Design the cover for the hub of an outdoor spraying drone. Measure from the hub's centre, z = 0 at the arms' axis, x along the skids.

- It covers two plates between z = -32 and 32. They reach 179 mm out on six flats (0 degrees and every 60 on) and 202 mm in 80 mm wide bays at the arms (30 degrees and every 60 on).
- Six arms, 62 mm wide and 60 mm high, pass out through its side.
- Inside stand a flight controller, 48 x 72 mm, top at z = 60, and two satellite receivers, 50 mm across, at x = ±128, top at z = 48. They must receive through the cover.
- It is held at the middle of each flat, between z = -28 and -16.
- It lifts straight off, often. Sun, spray chemicals and hosing.
- 150 a year; no hardened moulds.

The receivers rule out metal, and sunlight asks for a weatherproof plastic: ASA. At 150 a year a sheet drawn over a raised tool is the cheap way to a shell this size. The wall is 1.6 mm.

The skirt follows the plates: a hexagon with a bay at each arm. It leans in by about 3 degrees, so it comes off the tool. Edges are rounded to 6 mm, and to 14 mm on the crown, so that the sheet isn't drawn thin over a sharp corner. The crown rises to z = 91, well over the flight controller. Two long hollows shape its sides.

The rim ends at z = -33, 1 mm below the lower plate, and hides its edge. Six notches, 65 mm wide and open below, reach up to z = 31. They clear each arm by 1.5 mm at the sides and 1 mm on top, and let the cover lift straight off. They are routed after forming.

The model, in build123d:

```python
"""Canopy."""

import functools
from build123d import *

ARMS = 6
HEADING = -30
HUB_BAY_R = 202
CANOPY_R, CANOPY_WALL, CANOPY_RIM = 6, 1.6, -33
CANOPY_BODY = [(189.2, 36, -45), (184.4, 36, 33), (166, 16, 46)]
CANOPY_BAY = [(150, 44.7, -45), (206.7, 44.7, -45), (150, 40.7, 31), (202.7, 40.7, 31), (140, 30, 46)]
CANOPY_CROWN = [(-162, 50, 26), (-134, 110, 26), (-30, 140, 26), (70, 134, 26), (160, 94, 26), (164, 52, 28),
                (-134, 36, 70), (-114, 92, 68), (5, 110, 68), (72, 106, 66), (122, 50, 69), (-80, 40, 77), (40, 40, 77)]
CROWN_R, EYE_AT, EYE_LENGTH, EYE_R = 14, (42, 148, 74), 130, (26, 18)
NOTCH_W, NOTCH_TOP = 65, 31
BELOW = (Align.CENTER, Align.CENTER, Align.MAX)


def turned(x, y, angle):
    return tuple(Vector(x, y).rotate(Axis.Z, angle))[:2]


def pebble(corners, radius, turns=(0,)):
    """The faceted solid on corners (x, half width, z), repeated at each of the turns about z, and grown by radius so that its edges are round."""
    with BuildPart() as solid:
        ConvexPolyhedron([(*turned(x, side * y, turn), z) for x, y, z in corners for side in (1, -1) for turn in turns], align=Align.NONE)
        offset(amount=radius)
    return solid.part


ARM_ANGLES = [360 * k / ARMS - HEADING for k in range(ARMS)]  # from x, along the skids


@functools.cache
def canopy_form(inset):
    """The canopy's skin as a solid, or what lies inset inside it: a hexagonal body, a bay at each arm and a raised crown."""
    r = CANOPY_R - inset
    with BuildPart() as eye:
        with BuildSketch():
            with BuildLine():
                ThreePointArc((-EYE_LENGTH / 2, EYE_R[1] + inset), (0, EYE_R[0] + inset), (EYE_LENGTH / 2, EYE_R[1] + inset))
                Polyline((EYE_LENGTH / 2, EYE_R[1] + inset), (EYE_LENGTH / 2, 0), (-EYE_LENGTH / 2, 0), (-EYE_LENGTH / 2, EYE_R[1] + inset))
            make_face()
        revolve(axis=Axis.X)
    with BuildPart() as form:
        add(pebble(CANOPY_BODY, r, ARM_ANGLES))
        for angle in ARM_ANGLES:
            add(pebble(CANOPY_BAY, r, [angle]))
        add(pebble(CANOPY_CROWN, CROWN_R - inset))
        for side in (1, -1):
            with Locations(Pos(EYE_AT[0], side * EYE_AT[1], EYE_AT[2]) * Rot(0, 0, -side * 3.5) * Rot(90, 0, 0)):
                add(eye.part, mode=Mode.SUBTRACT)
    return form.part


with BuildPart() as canopy:
    add(canopy_form(0))
    add(canopy_form(CANOPY_WALL), mode=Mode.SUBTRACT)
    split(bisect_by=Plane.XY.offset(CANOPY_RIM))
    with PolarLocations(HUB_BAY_R + 5, ARMS, 30), Locations((0, 0, NOTCH_TOP)):
        Box(24, NOTCH_W, 80, align=BELOW, mode=Mode.SUBTRACT)

result = canopy.part
```
